Design the arm that hangs a drive wheel under its steering plate. It holds the wheel's hub from one side only, because the traction motor fills the other.

Take sizes from the axle and the tyre's middle plane. The wheel is 265 mm across and 88 mm wide. The hub's face is at 46 mm, 165 mm across, with a 90 mm spigot 8 mm long, six M12 threads on 116 mm and a 10 mm dowel 68 mm up. The threads stand in three pairs, 32 degrees apart in each, centred straight up and 120 degrees to either side. The hub's filling plug and breather lie inside the spigot; its M8 drain plug, with a 13 mm head, lies 68 mm from the axle, 29 degrees left of straight down as seen from outside. All three are reached from outside, under a dust cover that three evenly spaced M5 screws hold on 132 mm, one of them at the top. The plate lies 167.5 mm above the axle, centred over the tyre, and is held by eight evenly spaced M10 screws on 146 mm, the first 22.5 degrees from the axle's line, and two 8 mm dowels 78 mm before and behind the steering axis. Cables with plugs up to 21 mm thick must reach the steering axis under the plate from both sides.

The floor pushes up with 24.5 kN and sideways with 7.4 kN. It stays 35 mm off the floor. Make 400 yearly.

A part that wraps over a tyre is mostly air inside its block, so it is sand-cast in ductile iron with the arm upward, 1 degree of draft and 3 mm fillets. Only the pad, the hub seat and the top face with its channel are milled.

The arm is hollowed to a radius of 137 mm, 4.5 mm clear of the tyre. The leg is 24 mm thick, with a 9 mm pad outside where the M12 heads are sunk. It ends 90 mm below the axle, 42 mm above the floor.

The leg bends most at the two shallow pockets in its pad, 108 mm above the axle. There the weight acts 61 mm off the section's middle and the side push 240 mm below it: (24.5 × 61 + 7.4 × 240) N m over 17.5 cm³ is about 190 MPa. Ductile iron yields at roughly 250.

A channel 36 mm wide and 23 mm deep crosses the top for the cables and opens into a 90 mm well. Only 5 to 7.5 mm of iron stays under the channel, so the thick shoulders on either side carry the arm.

CAD program (build123d, mm):

```python
"""Bracket; x runs across the wheel, y up from the axle, and z along the axle from the tyre's middle plane, with the hub's face at z = -46."""

from math import cos, hypot, radians, sin, tan
from build123d import *

EDGE = 1  # chamfer on large edges
BREAK = 0.4  # chamfer on milled edges that a hand or a cable meets
PRESSED = {4: 3.99, 5: 4.99, 8: 7.98, 10: 9.98}  # undersize reamers for the pressed end of an m6 dowel
PITCH = {3: 0.5, 4: 0.7, 5: 0.8, 6: 1, 8: 1.25, 10: 1.5, 12: 1.75}
TAP_DRILL = {3: 2.5, 4: 3.3, 5: 4.2, 6: 5, 8: 6.8, 10: 8.5, 12: 10.2}
CLEAR = {3: 3.4, 4: 4.5, 5: 5.5, 6: 6.6, 8: 9, 10: 11, 12: 13.5}
COUNTERBORE = {6: 11, 8: 14.5, 10: 17.5, 12: 20}
DRILL_POINT, REAM_STOCK, REAM_ROOM = 118, 0.2, 1
WHEEL_D = 265
AXLE_Z = WHEEL_D / 2
PLATE_UNDER = 300
RING_SCREW_M = 10
RING_SCREW_R = 73
RING_SCREW_COUNT = 8
RING_SCREW_DEPTH = 22
DOWEL_D = 8
DOWEL_R = 78
DOWEL_DEPTH = 10
RING_SCREW_ANGLES = [(k + 0.5) * 360 / RING_SCREW_COUNT for k in range(RING_SCREW_COUNT)]
BRACKET_TOP = PLATE_UNDER - AXLE_Z
BRACKET_HALF, LEG_DROP, LEG_CORNER = 91, 90, 60
LEG_OUT, LEG_IN, ARM_END, ARCH_R, ARCH_FOOT = -71, -47, 80, 137, 106
ARM_CORNER_Z, ARM_END_HALF = 54, 49
DRAFT, CAST_FILLET = 1, 3
PAD_R, PAD_Z, PAD_DRAFT, SEAT_R = 80, -80, 15, 84
POCKET_X, POCKET_Y, POCKET_W, POCKET_H, POCKET_CORNER, POCKET_DEPTH, POCKET_DRAFT = 35, 108, 54, 42, 10, 8, 5
CHANNEL_W, CHANNEL_DEPTH, WELL_R = 36, 23, 45  # cable channel, which every plug passes
COVER_M = 5
COVER_SCREW_R = 66
COVER_DEPTH = 10
COVER_SCREW_ANGLES = [90, 210, 330]
PLANET_ANGLES = [90, 210, 330]
HUB_FACE = -46
HUB_SPIGOT_R = 45
HUB_M = 12
HUB_SCREW_R = 58
HUB_SCREW_SPREAD = 16
HUB_SCREW_SEAT = -64
HUB_DOWEL_D, HUB_DOWEL_R = 10, 68
HUB_SCREW_ANGLES = [a + k * HUB_SCREW_SPREAD for a in PLANET_ANGLES for k in (-1, 1)]  # three pairs
FILL_M = 8
DRAIN_R = 68
DRAIN_ANGLE = 299


def polar(radius, angle):
    return radius * cos(radians(angle)), radius * sin(radians(angle))


def around(radius, angles, z=0, down=True):
    """Places on a circle, facing up; or facing down, for what enters from below."""
    return [Location((*polar(radius, a), z), (0 if down else 180, 0, 0)) for a in angles]


def section(*corners):
    """Half section of a round piece. A corner is (r, z), (r, z, chamfer) or (r, z, 0, radius)."""
    with BuildSketch(Plane.XZ) as sketch:
        with BuildLine():
            Polyline(*[c[:2] for c in corners], close=True)
        make_face()
        for c in (c for c in corners if len(c) > 2):
            vertex = sketch.vertices().sort_by_distance((*c[:2], 0))[0]
            chamfer(vertex, c[2]) if c[2] else fillet(vertex, c[3])
    return sketch.sketch


def band(r0, r1, z0, z1):
    return section((r0, z0), (r1, z0), (r1, z1), (r0, z1))


def turned(profile):
    with BuildPart() as part:
        revolve(profile, Axis.Z)
    return part.part


def cut(tool, places):
    with Locations(*places):
        add(tool, mode=Mode.SUBTRACT)


def point_length(d):
    return d / 2 / tan(radians(DRILL_POINT / 2))


def reamed(d, depth):
    r, deep = (round(d) - REAM_STOCK) / 2, depth + REAM_ROOM
    return turned(section((0, 0), (d / 2, 0), (d / 2, -depth), (r, -depth), (r, -deep), (0, -deep - point_length(2 * r))))


def bored(d, depth):
    return turned(band(0, d / 2, -depth, 0))


def broken_edge(d):
    """The chamfer that breaks the edge of a hole."""
    return turned(section((0, 0), (d / 2 + BREAK, 0), (d / 2, -BREAK), (0, -BREAK)))


def tap_drill_depth(m, depth):
    return depth + 2.5 * PITCH[m]


def tapped(m, depth):
    r, deep = TAP_DRILL[m] / 2, tap_drill_depth(m, depth)
    return turned(section((0, 0), (m / 2, 0), (m / 2, -depth), (r, -depth), (r, -deep), (0, -deep - point_length(2 * r))))


def counterbored(m, seat, depth):
    wide, r = COUNTERBORE[m] / 2, CLEAR[m] / 2
    return turned(section((0, 0), (wide, 0), (wide, -seat), (r, -seat), (r, -depth), (0, -depth)))


ON_BRACKET = Plane((0, BRACKET_TOP, 0), x_dir=(0, 0, 1), z_dir=(0, 1, 0))  # the top face; its x runs along the axle, its y across the wheel


def bracket_casting(stock=0):
    """The sand casting, parted at the leg's outer face; stock lies on the faces that are milled."""
    slope, top = tan(radians(DRAFT)), BRACKET_TOP + stock + (ARM_END - LEG_OUT) * tan(radians(DRAFT))
    with BuildPart() as part:
        with BuildSketch(Plane.XY.offset(LEG_OUT)) as leg:
            Polygon((-BRACKET_HALF, -LEG_DROP), (BRACKET_HALF, -LEG_DROP), (BRACKET_HALF, top), (-BRACKET_HALF, top), align=None)
            fillet(leg.vertices().group_by(Axis.Y)[0], LEG_CORNER)
        extrude(amount=ARM_END - LEG_OUT, taper=DRAFT)
        # Room for the wheel, and the flat feet of the arch
        rise = (ARM_END + 1 - LEG_IN) * slope
        revolve(section((0, LEG_IN), (ARCH_R, LEG_IN, 0, CAST_FILLET), (ARCH_R + rise, ARM_END + 1), (0, ARM_END + 1)), Axis.Z, mode=Mode.SUBTRACT)
        with BuildSketch(Plane.YZ) as feet:
            Polygon((0, LEG_IN), (ARCH_FOOT, LEG_IN), (ARCH_FOOT + rise, ARM_END + 1), (0, ARM_END + 1), align=None)
            fillet(feet.vertices().sort_by_distance((ARCH_FOOT, LEG_IN, 0))[0], CAST_FILLET)
        extrude(amount=ARCH_R, both=True, mode=Mode.SUBTRACT)
        with BuildSketch(Plane.XZ):
            corner = Polygon((BRACKET_HALF - 2, ARM_CORNER_Z), (ARCH_R, ARM_CORNER_Z - 1), (ARCH_R, ARM_END), (ARM_END_HALF, ARM_END), align=None)
            mirror(corner, Plane.YZ)
        extrude(amount=top, both=True, mode=Mode.SUBTRACT)
        # Hub seat, and the pad outside with two pockets
        revolve(section((0, LEG_IN), (SEAT_R + 1, LEG_IN), (SEAT_R - stock, HUB_FACE + stock), (0, HUB_FACE + stock)), Axis.Z)
        with BuildSketch(Plane.XY.offset(LEG_OUT)):
            Circle(PAD_R)
            Rectangle(2 * PAD_R, top, align=(Align.CENTER, Align.MIN))
        extrude(amount=PAD_Z - stock - LEG_OUT, taper=PAD_DRAFT)
        foot = part.edges().filter_by_position(Axis.Z, LEG_OUT - 0.01, LEG_OUT + 0.01)
        fillet([e for e in foot if abs(hypot((e @ 0.5).X, min((e @ 0.5).Y, 0)) - PAD_R) < 0.01], CAST_FILLET)
        cut(bracket_pocket(stock), [(x, POCKET_Y, PAD_Z + POCKET_DEPTH) for x in (-POCKET_X, POCKET_X)])
    return part.part


def bracket_pocket(stock):
    with BuildPart() as part:
        with BuildSketch():
            RectangleRounded(POCKET_W, POCKET_H, POCKET_CORNER)
        extrude(amount=-POCKET_DEPTH - stock, taper=-POCKET_DRAFT)
        fillet(part.faces().sort_by(Axis.Z)[-1].edges(), CAST_FILLET)
    return part.part


with BuildPart() as part:
    add(bracket_casting())
    split(bisect_by=ON_BRACKET, keep=Keep.BOTTOM)
    with BuildSketch(ON_BRACKET):
        Rectangle(2 * ARM_END + 2, CHANNEL_W)
        Circle(WELL_R)
    extrude(amount=-CHANNEL_DEPTH, mode=Mode.SUBTRACT)
    # The edges of the top face, the pad and the channel's mouths are broken
    edges = part.edges()
    top, pad, end = edges.group_by(Axis.Y)[-1], edges.group_by(Axis.Z)[0], edges.group_by(Axis.Z)[-1]
    mouth = end.filter_by_position(Axis.X, -CHANNEL_W, CHANNEL_W).filter_by(GeomType.LINE)
    chamfer([e for e in edges if e in top or e in pad or e in mouth], BREAK)
    revolve(section((0, PAD_Z), (HUB_SPIGOT_R + EDGE, PAD_Z), (HUB_SPIGOT_R, PAD_Z + EDGE), (HUB_SPIGOT_R, HUB_FACE - EDGE), (HUB_SPIGOT_R + EDGE, HUB_FACE), (0, HUB_FACE)),
            Axis.Z, mode=Mode.SUBTRACT)
    cut(counterbored(HUB_M, HUB_SCREW_SEAT - PAD_Z, HUB_FACE - PAD_Z), around(HUB_SCREW_R, HUB_SCREW_ANGLES, PAD_Z, down=False))
    cut(broken_edge(COUNTERBORE[HUB_M]), around(HUB_SCREW_R, HUB_SCREW_ANGLES, PAD_Z, down=False))
    cut(bored(COUNTERBORE[FILL_M], HUB_FACE - PAD_Z), around(DRAIN_R, [DRAIN_ANGLE], HUB_FACE))
    cut(broken_edge(COUNTERBORE[FILL_M]), around(DRAIN_R, [DRAIN_ANGLE], PAD_Z, down=False))
    cut(tapped(COVER_M, COVER_DEPTH), around(COVER_SCREW_R, COVER_SCREW_ANGLES, PAD_Z, down=False))
    cut(reamed(HUB_DOWEL_D, DOWEL_DEPTH), around(HUB_DOWEL_R, [90], HUB_FACE))
    cut(tapped(RING_SCREW_M, RING_SCREW_DEPTH), [ON_BRACKET.location * p for p in around(RING_SCREW_R, RING_SCREW_ANGLES)])
    cut(reamed(PRESSED[DOWEL_D], DOWEL_DEPTH), [ON_BRACKET.location * p for p in around(DOWEL_R, [90, 270])])

result = part.part
```
